The floor of a guitar pedal's metal housing is yours. It closes the housing, completes its electrical screen and stands on a pedalboard, so nothing may project below it. When someone steps on the pedal, up to 700 N comes down through the housing walls.

Datum: middle of the seam, z up. The housing's rim is 122 x 66 mm with R5 corners. Its opening is 117.6 x 61.6 mm, less four corner bosses that reach in to x ±52.8 and y ±24.8, with 3.2 mm corner radii. Where the bosses meet the walls, the opening's corners are rounded to 2.5 mm. The bosses have M3 threads at (±56, ±28), 7.5 mm deep, for countersunk screws 10 mm long. The plate must find its own place in the opening when it is fitted by hand.

Keep below z 4 inside, where the sockets begin, and above z -6. We need 2,000 a year.

The plate has to screen, so it is metal. A locating lip that runs round four bosses is easiest to cast, so it is die cast in aluminium A380 and powder coated.

The outline repeats the housing's rim. The plate is 4 mm deep at the edge, where the walls press on it, and the floor is thinned to 2 mm inside. The four corners keep the full 4 mm as pads under the screws. A 10 mm screw then reaches 6 mm into the 7.5 mm thread.

The lip stands 1.5 mm above the seam and is about 1.5 mm thick. It has 0.4 mm of play all round, for the coat on both parts and the spread of the castings. Its sides have 3 degrees of draft.

The countersinks are 6.8 mm wide, so the M3 heads lie below the surface. They are masked from the coat, and the screws connect the plate to the housing.

CAD program (FreeCAD, mm):

```python
"""Bottom plate. z = 0 is its underside, and the seam, the brief's datum, is at z = 4."""

import math

import FreeCAD as App
import Part
from FreeCAD import Vector

CLEAR = {3: 3.4, 4: 4.5}
BOX_L = 122
BOX_W = 66
SEAM_Z = 4
CORNER_R = 5
EDGE_R = 1.5
WALL = 2.2
INNER_R = 1
CORNER_X, CORNER_Y, BOSS_R, BOSS_BLEND = 56, 28, 3.2, 2.5  # screw bosses
CORNERS = [(i * CORNER_X, j * CORNER_Y) for i in (-1, 1) for j in (-1, 1)]
FLOOR_T, LIP_H, LIP_T, LIP_PLAY, LOW_DRAFT, SINK_D = 2, 1.5, 1.5, 0.4, 3, 6.8


def rounded_wire(outline, z, inset=0):
    """A wire at z through square corners (x, y, radius), counterclockwise, moved in by inset."""
    points = [Vector(x, y, z) for x, y, _ in outline]
    arcs = []
    for i, (_, _, r) in enumerate(outline):
        p = points[i]
        before = (points[i - 1] - p).normalize()
        after = (points[(i + 1) % len(points)] - p).normalize()
        centre = p + (before + after) * r
        turn = after.cross(before).z  # 1 at an outer corner, -1 at an inner one
        radius = r - turn * inset
        middle = centre - (before + after).normalize() * radius
        arcs.append((centre - after * radius, middle, centre - before * radius))
    edges = []
    for i, (start, middle, end) in enumerate(arcs):
        edges.append(Part.Arc(start, middle, end).toShape())
        edges.append(Part.LineSegment(end, arcs[(i + 1) % len(arcs)][0]).toShape())
    return Part.Wire(edges)


def drafted(outline, z, height, angle):
    """A prism that narrows away from its outline at z."""
    inset = abs(height) * math.tan(math.radians(angle))
    wires = [rounded_wire(outline, z), rounded_wire(outline, z + height, inset)]
    return Part.makeLoft(wires, True, True)


def room_outline(inset=0):
    """The inside of the box at the seam, round the four corner bosses."""
    x, y = BOX_L / 2 - WALL - inset, BOX_W / 2 - WALL - inset
    a, b = CORNER_X - BOSS_R - inset, CORNER_Y - BOSS_R - inset
    points = [
        (x, -b), (x, b), (a, b), (a, y), (-a, y), (-a, b),
        (-x, b), (-x, -b), (-a, -b), (-a, -y), (a, -y), (a, -b),
    ]
    return [
        (px, py, BOSS_R if abs(px) < x - 0.01 and abs(py) < y - 0.01 else BOSS_BLEND)
        for px, py in points
    ]


def edges_at(shape, z):
    return [e for e in shape.Edges if abs(e.CenterOfMass.z - z) < 0.01]


def plate_envelope():
    x, y = BOX_L / 2, BOX_W / 2
    outline = [(px, py, CORNER_R) for px, py in ((x, -y), (x, y), (-x, y), (-x, -y))]
    plate = drafted(outline, SEAM_Z, -SEAM_Z, LOW_DRAFT)
    return plate.makeFillet(EDGE_R, edges_at(plate, 0))


def plate_casting():
    lip = drafted(room_outline(LIP_PLAY), SEAM_Z, LIP_H, LOW_DRAFT)
    pocket = drafted(room_outline(LIP_PLAY + LIP_T), SEAM_Z + LIP_H, FLOOR_T - SEAM_Z - LIP_H, LOW_DRAFT)
    casting = plate_envelope().fuse(lip).cut(pocket)
    return casting.makeFillet(INNER_R, edges_at(casting, FLOOR_T))


def screw_hole(x, y):
    """A clearance hole with a 90 degree countersink at z = 0."""
    base = Vector(x, y, -1)
    sink_r = SINK_D / 2 + 1
    hole = Part.makeCylinder(CLEAR[3] / 2, SEAM_Z + LIP_H + 2, base)
    return hole.fuse(Part.makeCone(sink_r, 0, sink_r, base))


result = plate_casting()
for x, y in CORNERS:
    result = result.cut(screw_hole(x, y))

Part.show(result)
```
